We need the rear bearing for the feed screw of a hand-cranked mincer. Take the inner face of the housing's rear wall as z = 0, positive toward the crank.

The housing has a 23 mm bore from z = 0 to 22, behind a recess 33 mm across. A lead opens the bore to 26 mm at z = 0 and ends at z = 1.5. The aluminium shaft tapers from 20.45 mm at z = 0 to 19.8 mm at z = 37, where the crank's hub begins. A 32 mm collar on the shaft stops at z = -3 and thrusts toward the crank. The shaft is put in from the collar's side, tail first.

Loads are 230 N sideways and 750 N of thrust, at about 60 turns a minute. Meat juice and fat reach it, nobody will oil it, and the cook must be able to take it out by hand for washing. Yearly need: 20,000.

An unoiled bearing on bare aluminium points to acetal, injection moulded to size.

It is a flanged sleeve. The 22.85 mm outside slips into the 23 mm bore by hand, and the shaft's collar keeps it there. The inside follows the shaft's taper with 0.2 mm of play on the diameter, and that taper is also the draft that frees the moulding core. Walls come out at 1.1 to 1.4 mm.

The flange fills the 3 mm between wall and collar and is 32 mm across, like the collar. Thrust is 750 N on about 400 mm² at the collar, or 1.9 MPa. At the wall the bore's lead leaves the flange only the ring from 26 to 32 mm, about 273 mm², or 2.7 MPa. The side load is 230 N on 20 × 20.5 mm, or 0.6 MPa. Wear of the flange is the thing to watch.

A cone in the flange, 2 mm deep and 1 mm wide all round, leads the shaft's tail in. The sleeve ends at z = 36, 1 mm short of the crank.

The part in OpenSCAD (millimetres):

```openscad
// Bushing. The flange bears on z = 0; a cone leads the tail in.

$fn = 96;

THRUST_X = 155;
COLLAR_D = 32;
JOURNAL_D = 19.8;
// slips out with the feed screw for washing
BUSH_D = 22.85;
BUSH_PLAY = 0.2;
BUSH_FLANGE_T = 3;
BUSH_LEAD = 1;
BUSH_DRAFT = 0.5;  // bore and journal taper alike, toward the crank
CRANK_X = 192;
BUSH_L = CRANK_X - 1 - THRUST_X;

function journal_r(x) = JOURNAL_D / 2 + (CRANK_X - x) * tan(BUSH_DRAFT);

function bore(z, more = 0) = [journal_r(THRUST_X + z) + BUSH_PLAY / 2 + more, z];

r = BUSH_D / 2;
back = -BUSH_FLANGE_T;

rotate_extrude()
    polygon([
        bore(back + 2 * BUSH_LEAD),
        bore(back, BUSH_LEAD),
        [COLLAR_D / 2, back],
        [COLLAR_D / 2, 0],
        [r, 0],
        [r, BUSH_L - 1.5],
        [r - 0.5, BUSH_L],
        bore(BUSH_L),
    ]);
```
